To open a pole of our SF6 breaker, this rod pulls the puffer cylinder and contacts down by 120 mm. It also leads hot gas away from the arc. Heights are from its lower end, with the breaker closed.

- Fixed guide rings, bore 40 mm: from 10 to 25 and from 191 to 206. The fixed piston surrounds the rod closely from 160 to 213.
- Lower end: an eye with an M27 x 2 stud, 26 long, then a 23.6 stem up to 160 and a cone to 174. A 6 mm pin locks it at 55.
- Upper end: parts with 36.1 bores stack from 340 to 460. A contact threaded M36 x 2, 20 deep, clamps them.
- Gas enters at the top and must get out between the guides once the arcing contacts part, after 40 mm.
- Pull: 0.5 MPa on 12 850 mm², 6.4 kN.

Yearly need: 900.

The rod is a gas pipe as well as a pull rod, so I start from drawn C45 tube. It is turned, drilled, and ground to 39.9 mm where it slides in the guide rings.

The bore is 24 mm, to suit the eye's stem. Four 16 mm vents at 170 let the gas out: 804 mm² against the bore's 452. Through the stroke the lower guide covers the rod up to 145 and the upper one from 191, so the vents, from 162 to 178, never meet a ring. When the contacts part, the vents have dropped to between 122 and 138, clear below the piston.

The section through the vents is the weakest: about 263 mm² remain, and 6400/263 = 24 MPa.

At 340 the rod steps down to 36 mm. This shoulder carries the stack, and 17 mm of thread stand out above it for the contact. A 3 mm cone at the lower end leads the rod into its guides.

The part in OpenSCAD (millimetres):

```openscad
// Actuating rod. Turned from tube and ground; gas from the arc leaves through its side vents.

$fn = 96;

ROD_H = 345;
PARTITION_H = 685;
HEAD_H = 805;
GUIDE_PLAY = 0.1;
ROD_D = 40;
ROD_NECK = 36;
ROD_BORE = 24;
ROD_STUD = 17;
ROD_SOCKET = 31;
ROD_LENGTH = HEAD_H + ROD_STUD - ROD_H;
ROD_VENT = 170;  // the vents stay between the two guides
VENT_D = 16;
LOCK_PIN_AT = 55;
LOCK_PIN_D = 6;
EYE_THREAD = 27;
PITCH = 2;  // of the socket's thread and the neck's

// The chamfer of each thread, and the DIN 76 relief of the socket's; the neck's has none
male_step = 0.7 * PITCH;
female_step = 0.25;
relief_length = 2 * PITCH;

// The outline (radius, z) of the rod, with its bore and socket
module half_section() {
    r = (ROD_D - GUIDE_PLAY) / 2;
    neck = ROD_NECK / 2;
    socket = EYE_THREAD / 2;
    polygon([
        [socket + female_step, 0],
        [r - 1, 0],
        [r, 3],
        [r, PARTITION_H - ROD_H],
        [neck, PARTITION_H - ROD_H],
        [neck, ROD_LENGTH - male_step],
        [neck - male_step, ROD_LENGTH],
        [ROD_BORE / 2, ROD_LENGTH],
        [ROD_BORE / 2, ROD_SOCKET],
        [socket + female_step, ROD_SOCKET],
        [socket + female_step, ROD_SOCKET - relief_length],
        [socket, ROD_SOCKET - relief_length],
        [socket, female_step]
    ]);
}

// A hole right across the rod, along x or, turned by 90 degrees, along y
module cross_bore(diameter, z, angle = 0) {
    translate([0, 0, z])
        rotate([0, 0, angle])
            rotate([0, 90, 0])
                cylinder(d = diameter, h = 2 * ROD_D, center = true);
}

difference() {
    rotate_extrude() half_section();
    for (angle = [0, 90])
        cross_bore(VENT_D, ROD_VENT, angle);
    cross_bore(LOCK_PIN_D, LOCK_PIN_AT);
}
```
